Design the grip for one lever of a pair of garden snips. Measure from the pivot axis, x toward the tips, z = 0 in the handle's middle plane.

- **Steel tang:** 2.5 mm thick, 9.5 mm wide about y = -15.5, ending at x = -125, with 3 mm holes at x = -65 and -95. A hump reaches y = -28.3 at x = -31. A notch 3 mm wide, open toward 125°, seats the return spring's wire end.
- **Return spring:** its 2 mm wire end stands at (-29.8, -14.9), up to z = 5.1, and must turn there without tipping. Its leg lies at z = -2.5 and needs a free sector from 125° to 72°.
- **Spring coil:** 13.4 mm across at (-72, 0), between this handle and its opposite, which comes 2° closer in a squeeze.
- **Lock:** 1.7 mm wire ends enter from both sides at (-123, -9.8), 6 mm apart. The legs are 13.5 mm apart inside.

A hand presses with 200 N at x = -80, often wet. The grip must show up in grass. Tools may have one sliding side core. Yearly need: 200,000.

Orange PP is cheap, tough and easy to see. It is injection moulded over the tang and keys through the two holes, so no pins are needed.

The mould parts at z = 0. A thickness of 12 mm puts 4.75 mm of plastic on each side of the steel and fits between the lock's legs. The inner edge at y = -8.3 leaves the coil clear in a full squeeze.

The grip is 15 mm wide with a round back. Thirty cross grooves at 2.4 mm pitch help a wet hand, and a guard at the front covers the hump.

The single side core forms a fan-shaped pocket for the spring's leg. A 2.5 mm hole, open along the mould's pull, holds the wire end upright for 1.5 mm above the pocket.

At the tail a boss carries a 2 mm hole for the lock. Shallow dishes leave it 10.4 mm long, so each wire end reaches 2.2 mm in.

CAD program (CadQuery, mm):

```python
"""Loop handle."""

from math import cos, radians, sin, tan
import cadquery as cq


def polar(length, angle):
    return cq.Vector(length * cos(radians(angle)), length * sin(radians(angle)))


SPRING_D, COIL_X, COIL_R = 2, -72, 5.7
LEG_SPLAY, BOW_R, BOW_ANGLE = 5, 165, 12
KINK_R, KINK_ANGLE, KINK_LENGTH = 3, 65, 7
HOOK_R = 3
BOW_WAY = BOW_ANGLE - LEG_SPLAY
HOOK_WAY = BOW_WAY - KINK_ANGLE
BOW_END = cq.Vector(COIL_X, 0) + polar(BOW_R - COIL_R, 90 - LEG_SPLAY) + polar(BOW_R, BOW_WAY - 90)
KINK_END = BOW_END + polar(KINK_R, BOW_WAY - 90) + polar(KINK_R, HOOK_WAY + 90)
HOOK = KINK_END + polar(KINK_LENGTH + HOOK_R, HOOK_WAY)
STRIP, FACE_STOCK = 2.5, 0.1
TIP_X, TIP_W, EDGE_ANGLE = 70, 1.2, 6.5
EDGE_START = cq.Vector(0, -TIP_W / 2 - TIP_X * tan(radians(EDGE_ANGLE)))
JOGGLE_WAY, JOGGLE_AT = -133, 12  # brings the shank into the middle plane
JOGGLE_ANGLE, JOGGLE_R = 8, 6
JOGGLE_DROP = STRIP / 2 - FACE_STOCK
JOGGLE_RUN = JOGGLE_DROP / tan(radians(JOGGLE_ANGLE))
JOGGLE_SETBACK = (JOGGLE_R + STRIP / 2) * tan(radians(JOGGLE_ANGLE / 2))
NOTCH_R, NOTCH_WAY = 1.5, 125  # the hook's seat in the tang
TANG_Y, TANG_W, TANG_TAPER, TANG_END = -15.5, 9.5, -112, -125
TANG_HOLE, TANG_HOLES = 3, [(-65, TANG_Y), (-95, TANG_Y)]  # the plastic keys through them
NOTCH = HOOK + cq.Vector(0, NOTCH_R - SPRING_D / 2)
SPINE = [(TIP_X, -TIP_W / 2, 0.5), (TIP_X, TIP_W / 2, 0.5), (63.5, 3.7, 25), (10, 10.2, 180), (-5.2, 10.2, 5), (-21, -4.3, 6)]
FRONT_LUG = [(-25.8, -0.8, 1.5), (-31.2, -2.2, 1.5)]
NOTCH_CORNERS = [(7.7, -NOTCH_R, 1.5), (-NOTCH_R, -NOTCH_R, 1.45), (-NOTCH_R, NOTCH_R, 1.45), (5.6, NOTCH_R, 2)]
FRONT_TANG_END = [(-118, -9, 1.5), (-121, -13, 1.5), (TANG_END, -13, 1.5), (TANG_END, -18.5, 2)]  # clears the loop's hole
TANG_HUMP = [(-41, TANG_Y - TANG_W / 2, 12), (-31, -29.5, 3), (-22, -20.2, 5), (-20, -17.2, 3)]  # carries the hand's force round the notch
SHANK = [(-11.5, -15, 40), (0, EDGE_START.y, 3)]
HANDLE_T, DRAFT = 12, 1
INNER_Y, MOUTH_Y, HANDLE_W, BACK_R, EDGE_R = -8.3, -9.4, 15, 6.3, 1.2
BACK_Y = INNER_Y - HANDLE_W
FACE_Y = BACK_Y + BACK_R
GUARD = [((-37.5, INNER_Y, 1), (-38, INNER_Y - EDGE_R, 1)),
         ((-36, MOUTH_Y, 1), (-36.5, MOUTH_Y - EDGE_R, 1)),
         ((-24.5, MOUTH_Y, 1), (-26, MOUTH_Y - EDGE_R, 0.5)),
         ((-19, -19, 2), (-22, -18.5, 0.5)),
         ((-31, -31.5, 4.5), (-30.5, -27.5, 2.5)),
         ((-40.5, BACK_Y, 12), (-43, FACE_Y, 18))]
LOOP_TAIL = [((-114, BACK_Y, 30), (-113, FACE_Y, 20)),
             ((-130.5, -21.5, 10), (-125, -16, 5)),
             ((-129.5, -2, 6), (-127, -4.5, 4)),
             ((-109, INNER_Y, 40), (-109, INNER_Y - EDGE_R, 35))]
FACET_ANGLE, FACET_X, WEB_Z, WEB_R = 28, (-15, -75, -135), 3, 4  # the facet blends into the web of the loop's lobe
LOOP_CREASE = (-11, -13, -13)
GROOVES = 30
GROOVE_X = -44
GROOVE_PITCH = 2.4
GROOVE_W, GROOVE_DEPTH, GROOVE_R, GROOVE_FLANK, GROOVE_RUN_OUT = 1.8, 1.2, 0.4, 5, 1.8
GROOVE_ARCS = [56, 71] + [78] * (GROOVES - 3) + [66]  # the end grooves are shorter
STEADY_PIN, STEADY_D = (-113.5, -14.5), 2  # left by the mould's pins that hold the tang
GATE_WAY, GATE_FLAT = NOTCH_WAY + 90, 0.4  # a small flat on the tail, where the gate is cut
HOOK_HOLE = 2.5  # its wall is in line with the notch's end, and holds the hook upright; the spring's end shows in it
POCKET_FLOOR, POCKET_ROOF = -3.7, 3.6  # the floor lies close under the spring's leg, and keeps the hook up in its hole
TROUGH_Z = -4.6  # the hook snaps in along this trough; opening swings the leg off it, onto the floor
POCKET_FRONT, POCKET_DEPTH = 72, 10  # way and length of its front wall, which the slack spring's leg clears
EYE, EYE_D, EYE_HOLE, DISH_D = cq.Vector(-123, -9.8), 9, 2, 8
EYE_TAPER, DISH_ANGLE = 0.6, 150


def outline(sketch, corners):
    """A closed polyline through corners (x, y, radius), each rounded to its radius"""
    points = [cq.Vector(x, y) for x, y, _ in corners]
    for i, corner in enumerate(points):
        radius = corners[i][2]
        back = (points[i - 1] - corner).normalized()
        ahead = (points[(i + 1) % len(points)] - corner).normalized()
        half_angle = back.getAngle(ahead) / 2
        setback = radius / tan(half_angle)
        start = corner + back * setback
        sketch = sketch.lineTo(start.x, start.y) if i else sketch.moveTo(start.x, start.y)
        if radius:
            middle = corner + (back + ahead).normalized() * (radius / sin(half_angle) - radius)
            sketch = sketch.threePointArc(middle, corner + ahead * setback)
    return sketch.close()


def blade_corners(lug, tang_end):
    notch = []
    for u, v, r in NOTCH_CORNERS:
        point = NOTCH + polar(u, NOTCH_WAY) + polar(v, NOTCH_WAY + 90)
        notch.append((point.x, point.y, r))
    tang = [(TANG_TAPER, TANG_Y + TANG_W / 2, 20), *tang_end, (TANG_TAPER, TANG_Y - TANG_W / 2, 20)]
    return SPINE + lug + notch + tang + TANG_HUMP + SHANK


def blade(corners):
    """The blade's blank, as the handle is moulded round it"""
    blank = (
        outline(cq.Workplane("XY"), corners)
        .pushPoints(TANG_HOLES)
        .circle(TANG_HOLE / 2)
        .extrude(2 * STRIP, both=True)
    )
    # The strip seen along its joggle
    top = JOGGLE_AT + JOGGLE_SETBACK
    side = STRIP / 2
    shift = side * tan(radians(JOGGLE_ANGLE / 2))
    along = cq.Plane(origin=(0, 0, 0), xDir=polar(1, JOGGLE_WAY), normal=polar(1, JOGGLE_WAY - 90))
    strip = outline(cq.Workplane(along), [
        (-TIP_X, JOGGLE_DROP + side, 0),
        (top + shift, JOGGLE_DROP + side, JOGGLE_R + STRIP),
        (top + JOGGLE_RUN + shift, side, JOGGLE_R),
        (-TANG_END, side, 0),
        (-TANG_END, -side, 0),
        (top + JOGGLE_RUN - shift, -side, JOGGLE_R + STRIP),
        (top - shift, JOGGLE_DROP - side, JOGGLE_R),
        (-TIP_X, JOGGLE_DROP - side, 0),
    ]).extrude(-TANG_END, both=True)
    return blank.intersect(strip)


def groove(arc):
    """The room between two round ribs: it rises over arc degrees of the handle's back, and runs out."""
    floor = BACK_R - GROOVE_DEPTH
    foot = cq.Vector(0, -floor - GROOVE_R) + polar(GROOVE_R, 180 - GROOVE_FLANK)
    rim = cq.Vector(-GROOVE_W / 2, -BACK_R - 0.1)
    crest = cq.Edge.makeTangentArc(foot, polar(1, 270 - GROOVE_FLANK), rim).positionAt(0.5)
    run_out = polar(floor + GROOVE_RUN_OUT, 180 - arc)
    path = (
        cq.Workplane("YZ")
        .moveTo(-floor, 0)
        .threePointArc(polar(floor, 180 - arc / 2), polar(floor, 180 - arc))
        .threePointArc(run_out + polar(GROOVE_RUN_OUT, 45 - arc), run_out + polar(GROOVE_RUN_OUT, 90 - arc))
        .wire()
    )
    return (
        cq.Workplane("XY")
        .moveTo(-foot.x, foot.y)
        .threePointArc((0, -floor), (foot.x, foot.y))
        .threePointArc((crest.x, crest.y), (rim.x, rim.y))
        .line(0, -0.4)
        .line(GROOVE_W, 0)
        .line(0, 0.4)
        .threePointArc((-crest.x, crest.y), (-foot.x, foot.y))
        .close()
        .sweep(path, transition="transformed")
    )


def half_handle(tail, crease):
    """The handle above the parting plane."""
    turns = [radians(a) for a in (5, 25, 45, 65, 85)]
    span = cos(turns[0]) - sin(turns[0])
    sections = []
    for turn in turns:
        inward, up = (cos(turns[0]) - cos(turn)) / span, (sin(turn) - sin(turns[0])) / span
        corners = [tuple(a + (b - a) * inward for a, b in zip(*pair)) for pair in GUARD + tail]
        sections.append(outline(cq.Workplane("XY", origin=(0, 0, up * HANDLE_T / 2)), corners).val())
    shell = cq.Solid.makeLoft(sections)

    # Flat for the gate
    tail_reach = shell.moved(cq.Location((0, 0, 0), (0, 0, 1), -GATE_WAY)).BoundingBox().xmax
    gate = cq.Plane(origin=polar(tail_reach - GATE_FLAT, GATE_WAY), xDir=(0, 0, 1), normal=polar(1, GATE_WAY))
    part = cq.Workplane(obj=shell).cut(cq.Workplane(gate).rect(200, 200).extrude(10))

    # Facet along the inner edge
    run = 1 / tan(radians(FACET_ANGLE))
    sections = []
    for x, y in zip(FACET_X, crease):
        corners = [(y - run, HANDLE_T / 2 + 1, 0), (y + run * (HANDLE_T / 2 - WEB_Z), WEB_Z, WEB_R), (0, WEB_Z, 0), (0, HANDLE_T, 0)]
        sections.append(outline(cq.Workplane("YZ", origin=(x, 0, 0)), corners).val())
    part = part.cut(cq.Solid.makeLoft(sections))

    # Grooves and the steady pin's hole
    grooves = {arc: groove(arc).val() for arc in set(GROOVE_ARCS)}
    part = part.cut(cq.Compound.makeCompound([
        grooves[arc].moved(cq.Location((GROOVE_X - k * GROOVE_PITCH, FACE_Y, 0)))
        for k, arc in enumerate(GROOVE_ARCS)
    ]))
    return part.cut(cq.Solid.makeCone(STEADY_D / 2 - 0.1, STEADY_D / 2, HANDLE_T / 2, cq.Vector(*STEADY_PIN, STRIP / 2)))


def spring_pocket(reach=20):
    """The fan in a handle's mouth in which the spring's leg swings"""
    back = NOTCH_WAY + DRAFT
    apex = NOTCH - polar((NOTCH_R + 0.1) / sin(radians(back - POCKET_FRONT) / 2), (back + POCKET_FRONT) / 2)
    lip = apex + polar(POCKET_DEPTH, POCKET_FRONT)
    fan = [apex, lip, lip + polar(reach - POCKET_DEPTH / 2, NOTCH_WAY - DRAFT), apex + polar(reach, back)]
    part = outline(cq.Workplane("XY"), [(p.x, p.y, NOTCH_R) for p in fan]).extrude(HANDLE_T, both=True)

    across = polar(1, NOTCH_WAY + 90)
    tilt = radians(DRAFT)
    roof = cq.Plane(
        origin=NOTCH + cq.Vector(0, 0, POCKET_ROOF),
        xDir=across,
        normal=polar(-sin(tilt), NOTCH_WAY) + cq.Vector(0, 0, cos(tilt)),
    )
    part = part.cut(cq.Workplane(roof).rect(4 * reach, 4 * reach).extrude(reach))

    # Floor and trough, seen along the notch
    along = cq.Plane(
        origin=NOTCH,
        xDir=across,
        normal=polar(cos(tilt), NOTCH_WAY) + cq.Vector(0, 0, -sin(tilt)),
    )
    room = (
        cq.Workplane(along)
        .moveTo(0, POCKET_FLOOR + reach)
        .rect(2 * reach, 2 * reach)
        .extrude(2 * reach, both=True)
    )
    trough = (
        cq.Workplane(along)
        .moveTo(0, TROUGH_Z + NOTCH_R)
        .circle(NOTCH_R)
        .extrude(2 * reach, both=True)
    )
    return part.intersect(room.union(trough))


def handle(half, steel):
    hook_hole = (
        cq.Workplane("XY")
        .moveTo(HOOK.x, HOOK.y + (HOOK_HOLE - SPRING_D) / 2)
        .circle(HOOK_HOLE / 2)
        .extrude(HANDLE_T)
    )
    return half.mirror("XY", union=True).cut(steel).cut(spring_pocket()).cut(hook_hole)


# Eye for the loop: a boss, dished round the hole
boss = cq.Solid.makeCone(EYE_D / 2 + EYE_TAPER, EYE_D / 2, HANDLE_T / 2, EYE)
dish_depth = (DISH_D - EYE_HOLE) / 2 / tan(radians(DISH_ANGLE / 2))
dish = (
    cq.Workplane("XZ", origin=(EYE.x, EYE.y, 0))
    .polyline([
        (0, -HANDLE_T),
        (EYE_HOLE / 2, -HANDLE_T),
        (EYE_HOLE / 2, HANDLE_T / 2 - dish_depth),
        (DISH_D / 2, HANDLE_T / 2),
        (DISH_D / 2, HANDLE_T),
        (0, HANDLE_T),
    ])
    .close()
    .revolve(360, (0, 0, 0), (0, 1, 0))
)
half = half_handle(LOOP_TAIL, LOOP_CREASE).union(boss).cut(dish)

result = handle(half, blade(blade_corners(FRONT_LUG, FRONT_TANG_END)))
```
